A belt's tail pulley turns on a fixed axle, and moving that axle sets the belt's tension. Measured from the middle, the pulley's two bearings (15 mm bore, 9 mm wide, inner ring 20.4 mm over its shoulder) start at ±27 mm. Two side plates, 14 mm thick, have their inner faces at ±40 mm, and the axle slides in their 12.1 mm high slots. In each plate an M5 screw lies along the slot, 47 mm from the middle; the screw turns but can't move lengthwise, and must draw its end of the axle along. The belt pulls with 560 N in all. The axle must not turn, and the bearings must stay in place. The surroundings are dry and dusty, and 80 are needed a year.

The whole piece is stepped and round, so it is turned from C45 bar, 108 mm long, with both ends alike.

The middle is 19 mm thick. Its shoulders at ±27 mm locate the bearings and touch only the inner rings, which are 20.4 mm there. The seats are 15 mm, each with a groove for a standard circlip just outside the bearing. At ±39.7 mm the axle steps down to 12 mm for the slots, which leaves 0.3 mm of float at each side plate.

An M5 thread crosses each end, 47 mm from the middle. Turning the screw draws that end along, so the belt can be tracked as well as tensioned, and the screw keeps the axle from rotating.

Each end carries 280 N. At the step, 280 N x 7.3 mm = 2 N m, or 12 MPa in 12 mm, and the threads lie where the bending is nil.

The part in build123d (millimetres):

```python
"""Idler axle."""

from build123d import *

PX, NX, PY, NY, UP, DOWN = (Vector(v) for v in ((1, 0, 0), (-1, 0, 0), (0, 1, 0), (0, -1, 0), (0, 0, 1), (0, 0, -1)))
SIDES = (-1, 1)  # the axle's two ends
GRID = 40
M5 = 5
LEAD_IN = 0.5
BEARING_D = 15
BEARING_W = 9
CHEEK_T = 14
AXLE_END_D = 12
AXLE_MIDDLE_D = 19
AXLE_FLOAT = 0.3
IDLER_BEARING_AT = 27
GROOVE_D = 14.3
GROOVE_W = 1.1


def place(x, y, z, z_dir=UP, x_dir=PX):
    return Location(Plane((x, y, z), x_dir, z_dir))


def along_x(x, y, z):
    return place(x, y, z, PX, PY)


def turned(points):
    """A round piece about z, from its half section (radius, z)."""
    with BuildPart() as piece:
        with BuildSketch(Plane.XZ):
            with BuildLine():
                Polyline(*points, close=True)
            make_face()
        revolve(axis=Axis.Z)
    return piece.part


def mirrored(points):
    return [*[(r, -z) for r, z in points[::-1]], *points]


AXLE_END, AXLE_SHOULDER, TENSION_AT = GRID + CHEEK_T, GRID - AXLE_FLOAT, GRID + CHEEK_T / 2
IDLER_CLIP_AT = IDLER_BEARING_AT + BEARING_W


def grooved(radius, root, at, width):
    return [(radius, at), (root, at), (root, at + width), (radius, at + width)]


def stepped_end(radius, at):
    return [(radius, at - LEAD_IN), (radius - LEAD_IN, at)]


seat, end = BEARING_D / 2, AXLE_END_D / 2
blank = turned(mirrored([(AXLE_MIDDLE_D / 2, IDLER_BEARING_AT), (seat, IDLER_BEARING_AT), *grooved(seat, GROOVE_D / 2, IDLER_CLIP_AT, GROOVE_W),
                         *stepped_end(seat, AXLE_SHOULDER), (end, AXLE_SHOULDER), *stepped_end(end, AXLE_END), (0, AXLE_END)]))
with BuildPart() as axle:
    add(blank)
    with Locations(*[along_x(0, 0, s * TENSION_AT) for s in SIDES]):
        Hole(M5 / 2)

result = axle.part
```
